- Part: the driven gear of a 40:1 worm reducer, running in oil, both ways. 5,000 a year.
- Worm: hardened steel, one right-hand start, lead 4.712 mm, 20 pitch diameter, 23 tip, 20 degree flanks. Its axis is 40 mm from the wheel's.
- Shaft: 34.03 seat, with a 38 mm collar at -12 mm from the mid-plane and a 38 mm ring at +12. A key 10 wide and 20 long stands 20 mm from the axis.
- Load: 30 Nm at the shaft, with the worm sliding at 1.7 m/s.
- Play: under 1 degree.
- It must go in through a 66 mm hole.
- Our hobber feeds only straight through a blank.

Sliding at 1.7 m/s against hard steel asks for bronze, and CuSn12 comes as continuous-cast tube, so little is cut away for the bore.

Forty teeth of module 1.5 give a 60 mm pitch circle. The rim is 64.5 outside, to pass the 66 mm hole, and throated to 63 so that the teeth wrap round the worm over a 14 mm face. A hob fed straight through would cut teeth that touch only at a point, so the gaps are milled to the shape that the worm's thread rolls out. They include 0.12 mm of backlash, 0.23 degrees at the shaft, and have rounded roots for a small ball cutter.

The hub is 24 long, filling the space between collar and ring and covering the whole key. At 52 mm across it stays below the tooth roots, clear of the cutter. Press fit and key share the torque; the key alone would bear 59 MPa.

The part in build123d (millimetres):

```python
"""Worm wheel."""

from math import atan2, hypot, pi, radians, sqrt, tan
from build123d import *

centres = 40
draft = 2
blend = 0.8
module, teeth, pressure_angle, backlash = 1.5, 40, 20, 0.12
wheel_pitch_d = module * teeth
worm_pitch_d = 2 * centres - wheel_pitch_d
throat_d = wheel_pitch_d + 2 * module
wheel_tip_d = wheel_pitch_d + 3 * module
lead = pi * module  # a lead angle of 4.3 degrees: it holds at rest, though not under vibration
dedendum, root_width, root_round = 1.25 * module, 1, 0.2  # the worm's root is a flat; the wheel's is rounded out below the dedendum
wheel_seat_d = 34
wheel_face, wheel_hub_d, wheel_half = 14, 52, 12
key_width = 10
key_top = 20.3
edge = 0.5


def slope(length, angle=draft):
    return length * tan(radians(angle))


def rounded(points, corners, radius=blend):
    """A polygon with a radius at the listed corners."""
    face = Face(Wire.make_polygon(points))
    return face.fillet_2d(radius, [face.vertices().sort_by_distance(points[k])[0] for k in corners]) if corners else face


def turned(points, plane=Plane.XY, mode=Mode.ADD, blends=()):
    """A body of revolution about the plane's normal, from (radius, height) corners."""
    add(Solid.revolve(plane * (Plane.XZ * rounded(points, blends)), 360, Axis(plane.origin, plane.z_dir)), mode=mode)


def keyway(width, reach, start, end):
    with Locations((0, 0, start)):
        Box(reach, width, end - start, align=(Align.MIN, Align.CENTER, Align.MIN), mode=Mode.SUBTRACT)


def tooth_gap(z):
    """The gap that the worm's thread, with backlash and tip clearance, rolls out of the wheel at z from its middle."""
    worm_r, wheel_r, advance = worm_pitch_d / 2, wheel_pitch_d / 2, lead / (2 * pi)
    deepest, shallowest = sqrt((worm_r + dedendum) ** 2 - z ** 2), worm_r - 1.4 * module

    def flank(h, side):
        """The wheel's point that touches the thread h below the worm's axis, when their normal passes through the pitch point."""
        r = hypot(h, z)
        along = advance * atan2(z, h) + side * ((lead - root_width + backlash) / 2 - slope(r - worm_r + dedendum, pressure_angle))
        contact = (h - worm_r) / (advance * z / r ** 2 + side * slope(h / r, pressure_angle))
        return Vector(centres - h, contact, z).rotate(Axis.Z, (along - contact) / wheel_r * 180 / pi)

    left, right = ([flank(deepest + k * (shallowest - deepest) / 6, side) for k in range(7)] for side in (1, -1))
    root = Edge.make_three_point_arc(right[0], (centres - deepest - root_round, advance * atan2(z, deepest), z), left[0])
    return Wire([Edge.make_spline(left), Edge.make_line(left[-1], right[-1]), Edge.make_spline(right[::-1]), root])


with BuildPart() as wheel:
    side = [(wheel_tip_d / 2, wheel_face / 2), (wheel_hub_d / 2, wheel_face / 2), (wheel_hub_d / 2, wheel_half - edge),
            (wheel_hub_d / 2 - edge, wheel_half), (wheel_seat_d / 2 + edge, wheel_half), (wheel_seat_d / 2, wheel_half - edge)]
    turned(side + [(r, -z) for r, z in side[::-1]])
    Torus(centres, centres - throat_d / 2, mode=Mode.SUBTRACT)
    keyway(key_width, key_top, -wheel_half, wheel_half)
    gap = Solid.make_loft([tooth_gap(k * (wheel_face + 0.4) / 8) for k in range(-4, 5)])
    with PolarLocations(0, teeth):
        add(gap, mode=Mode.SUBTRACT)

result = wheel.part
```
